A motor controller box rides on the side of a drone's arm. Two of these parts hold it there, and the box must come off in the field with a screwdriver. Datum: the axis of the arm's tube.

- The tube is 60 mm in diameter and must not be drilled for this.
- The box sits against one side of the tube. It offers a pair of screw bosses for each part, 40 mm above and below the axis. Their faces lie 7 mm from the axis toward the box, and they take 4.2 mm tapping screws with 8 mm heads.
- The box weighs about 0.7 kg with its contents and shakes with the rotors.
- It meets spray, sun and washing.
- 960 a year.

Holding a box on a round tube without drilling it calls for a band that pulls. I laser-cut a 20 mm wide strip of 2 mm 5052, which bends without cracking, then form and anodise it.

The band follows the tube's far half at 30 mm radius, runs straight a little past the axis and turns outward into two ears with a 2 mm inside bend. The ears' undersides lie 6 mm from the axis and the bosses 7 mm, so each screw has a 1 mm gap to close. Their pull tightens the band on the tube. If the ears touched first, the box would sit loose.

The band itself hardly stretches: 1 mm at each end would be 2% of its length, far past yield. The ears bend instead. The screw pulls 9 mm from the middle of the band's thickness, so 280 N brings the 20 x 2 mm section to the 190 MPa yield of 5052-H32, and the ears take a set on their way to the bosses. By then the four screws pull with 1.1 kN on a box that weighs 7 N. On refitting, a strap whose ears touch before it grips must be replaced.

The 4.5 mm holes sit at ±40 mm. The bend ends at 34 mm, so an 8 mm screw head keeps 2 mm from it and lies flat. The ears end at 47 mm, leaving 4.75 mm of metal outside each hole.

The model, in CadQuery:

```python
"""Controller strap."""

import cadquery as cq

CLEAR = {3: 3.4, 4: 4.5, 5: 5.5, 6: 6.6, 8: 9}
TUBE_D = 60
STRAP_W = 20
STRAP_T = 2
STRAP_SCREW_Z = 40
STRAP_TIP = 47
STRAP_EAR = -4


def make_controller_strap():
    """A bent band; its ears stand 1 off the box's bosses, so that the screws draw it tight."""
    r, root = TUBE_D / 2, STRAP_EAR + STRAP_T
    outer = r + STRAP_T
    bend = r + 2 * STRAP_T
    back = STRAP_EAR - STRAP_T
    strap = (
        cq.Workplane("YZ")
        .moveTo(STRAP_EAR, STRAP_TIP)
        .lineTo(STRAP_EAR, bend)
        .tangentArcPoint((root, outer), relative=False)
        .lineTo(0, outer)
        .threePointArc((outer, 0), (0, -outer))
        .lineTo(root, -outer)
        .tangentArcPoint((STRAP_EAR, -bend), relative=False)
        .lineTo(STRAP_EAR, -STRAP_TIP)
        .lineTo(back, -STRAP_TIP)
        .lineTo(back, -bend)
        .tangentArcPoint((root, -r), relative=False)
        .lineTo(0, -r)
        .threePointArc((r, 0), (0, r))
        .lineTo(root, r)
        .tangentArcPoint((back, bend), relative=False)
        .lineTo(back, STRAP_TIP)
        .close()
        .extrude(STRAP_W / 2, both=True)
    )
    holes = (
        cq.Workplane("XZ", origin=(0, STRAP_EAR, 0))
        .pushPoints([(0, side * STRAP_SCREW_Z) for side in (1, -1)])
        .circle(CLEAR[4] / 2)
        .extrude(STRAP_T)
    )
    return strap.cut(holes)


result = make_controller_strap()
```
